Two toothed belts run along the flat right side of a robot's forearm. A cover must keep fingers out and spatter off them. Datum: that face; x toward the wrist, z up.

- Threads M4 at (x, z) = (256, 34), (360, 34), (465, 34), (596, 35), (596, -35).
- Motor pulleys, 22.4 across: at (283.5, -19) to 23.4 above the face, and at (357.2, -19) to 14.4.
- Driven pulleys at (637, 0): 30 across to 14.4, then 22.4 across; a screw head there ends at 25.9.
- Motor plates: x = 248 to 393, z = -41 to 3, 5.2 high with their screws.
- The face is 98 high up to x = 490, narrows from there to 82, and ends in a half round of radius 43 about (637, 0).
- It comes off for belt changes, and swings past fixtures, so keep it low.
- 400 a year.

The cover is over 430 mm long and tapers toward the wrist, with sloping sides all round. Folded sheet would need welded corners, so it is moulded in ABS with 3 mm walls. Plain ABS takes knocks well but will mark under spatter.

The top lies 31 mm above the face. Inside, that leaves 28 mm, about 2 mm over the highest screw head. The body is wide over the motor plates and narrows to the round end at the wrist. Its sloping sides also release it from the mould and let a fixture's edge slide off.

A 3 mm flange carries the five 4.5 mm holes, all outside the body, so each screw is reached straight on. The flange stays just inside the edge of the forearm's face and ends in a 40 mm radius round the wrist axis. Where body and flange meet, the inside corner has a 1.5 mm radius.

The model, in build123d:

```python
"""Belt cover. The forearm's face lies at y = -88, and the cover stands out from it toward -y; x and z are as in the brief."""

import math
from collections import namedtuple
from build123d import *

FOREARM_L = 637
DRAFT = math.tan(math.radians(1.2))
SHELL = 3  # wall of the mouldings
COVE = SHELL / 2  # radius of their inside corners
LEAD_IN = 0.5
PITCH = {3: 0.5, 4: 0.7, 5: 0.8, 6: 1, 8: 1.25, 10: 1.5, 12: 1.75, 16: 2}
TAP_DRILL = {3: 2.5, 4: 3.3, 5: 4.2, 6: 5, 8: 6.8, 10: 8.5, 12: 10.2, 16: 14}
CLEAR = {3: 3.4, 4: 4.5, 5: 5.5, 6: 6.6, 8: 9, 10: 11, 12: 13.5, 16: 18}
Holes = namedtuple("Holes", "plane spots d depth kind")


def right(y, x=0, z=0):
    """A face that looks to -y; its spots are (x, z)."""
    return Plane((x, y, z), (1, 0, 0), (0, -1, 0))


def places(holes, lift=0):
    return [holes.plane.location * Pos(u, v, lift) for u, v in holes.spots]


def tapped(plane, spots, m, depth, through=False):
    return Holes(plane, spots, m, depth, "tap through" if through else "tap")


def drilled(plane, spots, d, depth):
    return Holes(plane, spots, d, depth, "drill")


def revolved(profile):
    """A round body about z from its (radius, z) outline; a third number breaks that corner."""
    with BuildPart() as body:
        with BuildSketch(Plane.XZ):
            Polygon(*broken(profile), align=None)
        revolve(axis=Axis.Z)
    return body.part


def broken(profile):
    """An outline with the chamfers of its corners worked in."""
    out = []
    for k, corner in enumerate(profile):
        if len(corner) == 2:
            out.append(corner)
            continue
        at = Vector(*corner[:2])
        for other in (profile[k - 1], profile[(k + 1) % len(profile)]):
            point = at + (Vector(*other[:2]) - at).normalized() * corner[2]
            out.append((point.X, point.Y))
    return out


def bore(*sets):
    """Cuts sets of holes into the part that is being built."""
    for holes in sets:
        r, depth = holes.d / 2, holes.depth
        if holes.kind == "tap":
            core, floor = TAP_DRILL[holes.d] / 2, depth + 2 * PITCH[holes.d]
            section = [(0, 0), (r, 0), (r, -depth), (core, -depth), (core, -floor), (0, -floor - core * math.tan(math.radians(20)))]
        elif holes.kind.startswith("blind"):
            section = [(0, 0), (r, 0), (r, -depth), (0, -depth - r / math.tan(math.radians(59)))]
        elif holes.kind == "seat":
            section = [(0, 0), (r + LEAD_IN, 0), (r, -LEAD_IN), (r, -depth), (0, -depth)]
        else:
            section = [(0, 0), (r, 0), (r, -depth), (0, -depth)]
        cutter = revolved(section)
        with Locations(*places(holes)):
            add(cutter, mode=Mode.SUBTRACT)


def outline(plane, corners, radius=0):
    """A sketch through corners, rounded by radius."""
    with BuildSketch(plane) as sketch:
        with BuildLine():
            if radius:
                FilletPolyline(*corners, radius=radius, close=True)
            else:
                Polyline(*corners, close=True)
        make_face()
    return sketch.sketch


def prism(plane, corners, depth, radius=0, mode=Mode.ADD):
    extrude(outline(plane, corners, radius), depth, dir=plane.z_dir, mode=mode)


def oblong(u0, u1, v0, v1):
    return [(u0, v0), (u1, v0), (u1, v1), (u0, v1)]


def faceted(corners, radius, wall=0, parting=None):
    """A convex body through corners, with rounded edges and draft from the parting; with wall, the room inside it."""
    with BuildPart() as body:
        ConvexPolyhedron(corners)
        facets = []
        for face in body.faces():
            normal, at = face.normal_at(), face.center()
            if parting and abs(normal.dot(parting.z_dir)) < DRAFT / 2:
                at -= parting.z_dir * (at - parting.origin).dot(parting.z_dir)
                facets += [Plane(at, z_dir=normal + parting.z_dir * lean) for lean in (DRAFT, -DRAFT)]
            else:
                facets.append(Plane(at, z_dir=normal))
        for facet in facets:
            if radius or parting or wall:
                split(bisect_by=facet.offset(-max(radius, wall + 1) if radius else -wall), keep=Keep.BOTTOM)
        if radius:
            offset(amount=max(radius - wall, 1))
    return body.part


def inset(corners, by):
    """A counter-clockwise outline, moved inward."""
    out = []
    for k, corner in enumerate(corners):
        at = Vector(*corner)
        a, b = (at - Vector(*corners[k - 1])).normalized(), (Vector(*corners[(k + 1) % len(corners)]) - at).normalized()
        point = at + Vector(-a.Y - b.Y, a.X + b.X) * (by / (1 + a.dot(b)))
        out.append((point.X, point.Y))
    return out


def across(profile, *ys):
    """The corners of an (x, z) outline at each y."""
    return [(x, y, z) for y in ys for x, z in profile]


FORE_OUTER = -88
FORE_PARTING = -70
FORE_SIDE = right(FORE_OUTER)
BELT_COVER_TAPS = tapped(FORE_SIDE, [(256, 34), (360, 34), (465, 34), (596, 35), (596, -35)], 4, FORE_PARTING - FORE_OUTER, True)
BELT_COVER_Y = -119
BELT_COVER_FOOT = [(243, -47), (400, -47), (FOREARM_L + 16, -24), (FOREARM_L + 28, 0), (FOREARM_L + 16, 24), (243, 24)]
BELT_COVER_CROWN = [(262, -37), (380, -37), (FOREARM_L + 11, -17), (FOREARM_L + 19, 0), (FOREARM_L + 11, 17), (262, 3)]
BELT_COVER_HOLES = drilled(FORE_SIDE.offset(SHELL), BELT_COVER_TAPS.spots, CLEAR[4], SHELL)


def belt_cover_skin(wall=0):
    with BuildPart() as body:
        add(faceted(across(BELT_COVER_FOOT, FORE_OUTER - 6) + across(inset(BELT_COVER_FOOT, -0.6), FORE_OUTER + 14) + across(BELT_COVER_CROWN, BELT_COVER_Y), 5, wall))
        split(bisect_by=FORE_SIDE, keep=Keep.TOP)
        if not wall:
            prism(FORE_SIDE, oblong(200, FOREARM_L + 60, -60, 60), SHELL)
            fillet(body.faces().filter_by(Plane.XZ).sort_by(Axis.Y)[-2].inner_wires()[0].edges(), COVE)
            with BuildSketch(FORE_SIDE):
                Polygon((241, -48.2), (490, -48.2), (FOREARM_L, -40), (FOREARM_L, 40), (490, 46), (241, 46), align=None)
                with Locations((FOREARM_L, 0)):
                    Circle(40)
            extrude(amount=FORE_OUTER - BELT_COVER_Y + 1, mode=Mode.INTERSECT)
    return body.part


with BuildPart() as part:
    add(belt_cover_skin())
    add(belt_cover_skin(SHELL), mode=Mode.SUBTRACT)
    bore(BELT_COVER_HOLES)

result = part.part
```
